- Use: joins and lines up the upper and lower skins of a drone's tailplane along one half of the leading edge.
- Datum: x along the span from the aircraft's centre, y aft from the leading edge.
- Skins: 1.0 mm ASA, each set 0.09 mm off the chord plane for the glue in their seam. Outside they form a symmetrical section (NACA four-digit form) with a chord of 184 mm and a thickness of 19.0 mm, seam included.
- Ribs begin at y = 12 mm.
- Outer end: the tail corner's spigot begins at x = 332.6 mm.
- The opposite half has a strip of its own, which meets this one at x = 0.
- Load: the skins try to peel apart at the seam under air load and handling.
- Glued in, never removed.
- 240 a year.

Two 1 mm edges give almost no area for glue, so the strip laps both skins from inside. It is a nose-shaped channel that follows their inner faces with 0.17 mm left for glue: 0.08 mm of its own and the 0.09 mm by which each skin is set out.

It reaches 11.7 mm back from the leading edge on each side. That is as far as the ribs allow with 0.3 mm to spare. Its length of 331 mm stops short of the corner's spigot.

A wall of 0.8 mm is enough, because once bonded it works together with the skins. The strip then weighs under 7 g.

Its section is tight at the nose and must fit both skins closely. Sintering in PA12 gives that shape directly, and the bare surface takes glue.

The part in build123d (millimetres):

```python
"""Stabiliser strip. Laps the skins' seam in one half of the leading edge.
Here y runs aft from the aircraft's nose, so the leading edge lies at y = 1938; z = 0 is the chord plane."""

import math
from build123d import *

BOOM_X, BOOM_Z = 550, 324
BOND = 0.08
SKIN = 1.0
PLAY = 0.3                                                # gap to the ribs
LAP = 12
STRIP_T = 0.8
FIN_LEAN, STAB_Z, CORNER_R, FIN_ROOT, STAB_EDGES, TAIL_THICK = 29, 644, 34, (1812, 2048), (1938, 2122), 0.1
STAB_PLUG = 20
EDGE = 0.7                        # half the thickness of a trailing edge
FOIL_STATIONS = [(k / 14) ** 2 for k in range(15)]


def foil_height(u, high):
    """NACA four-digit thickness form at the chord fraction u."""
    return high * 10 * (0.2969 * math.sqrt(u) - 0.126 * u - 0.3516 * u ** 2 + 0.2843 * u ** 3 - 0.1036 * u ** 4) + EDGE * u


def foil_edge(lead, trail, high, side, inset=0, sweep=0):
    """The upper (1) or lower (-1) side of a section in the YZ plane, from its leading edge aft, inset under the skin."""
    chord, nose, end = trail - lead, inset * math.hypot(1, sweep), 1
    for k in range(2, 20):
        end = min(end + math.copysign(0.5 ** k, foil_height(end, high) - inset - EDGE / 2), 1)
    points = [Vector(0, lead + nose, 0)]
    for u in FOIL_STATIONS[1:]:
        y = lead + nose + (chord * end - nose) * u
        v = (y - lead) / chord
        slope = (foil_height(v + 1e-4, high) - foil_height(v - 1e-4, high)) / (2e-4 * chord)
        points.append(Vector(0, y, side * (foil_height(v, high) - inset * math.hypot(1, slope * math.hypot(1, sweep)))))
    points[1] = Vector(0, points[1].Y, side * max(side * points[1].Z, 0.4 * side * points[2].Z))
    return Edge.make_spline(points, parameters=list(range(len(points))))


def foil(lead, trail, up, down, inset=0, sweep=0, side=0, past=0):
    """A whole section, or its upper or lower half closed on the chord plane or past it."""
    upper, lower = foil_edge(lead, trail, up, 1, inset, sweep), foil_edge(lead, trail, down, -1, inset, sweep)
    if not side:
        return Wire([upper, Edge.make_line(upper @ 1, lower @ 1), lower])
    edge = upper if side > 0 else lower
    a, b = edge @ 0, edge @ 1
    corners = [b, Vector(0, b.Y + past / 10, -side * past), *([Vector(0, a.Y - past / 10, -side * past)] if past else []), a]
    return Wire([edge, *(Edge.make_line(p, q) for p, q in zip(corners, corners[1:]))])


CORNER = 90 - FIN_LEAN
FIN_HIGH = (STAB_Z - BOOM_Z - CORNER_R * (1 - math.cos(math.radians(CORNER)))) / math.cos(math.radians(FIN_LEAN))
CORNER_X = BOOM_X - FIN_HIGH * math.sin(math.radians(FIN_LEAN)) - CORNER_R * math.sin(math.radians(CORNER))
FIN = [(s, lead, trail, (trail - lead) * TAIL_THICK / 2, (trail - lead) * TAIL_THICK / 2) for s, (lead, trail) in ((0, FIN_ROOT), (FIN_HIGH, STAB_EDGES))]
STAB = FIN[1][1:]


def foil_face(section):
    """A wing or tail section as a sketch with x aft and y up."""
    return Plane.YZ.location.inverse() * Pos(-section.center().X, 0, 0) * Face(section)


STAB_STRIP_L = math.floor(CORNER_X - STAB_PLUG - 1)

with BuildPart() as strip:
    with BuildSketch(Plane.YZ):
        add(foil_face(foil(*STAB, SKIN + BOND)))
        add(foil_face(foil(*STAB, SKIN + BOND + STRIP_T)), mode=Mode.SUBTRACT)
        with Locations((STAB[0], 0)):
            Rectangle(2 * (LAP - PLAY), 40, mode=Mode.INTERSECT)
    extrude(amount=STAB_STRIP_L)

result = strip.part
```
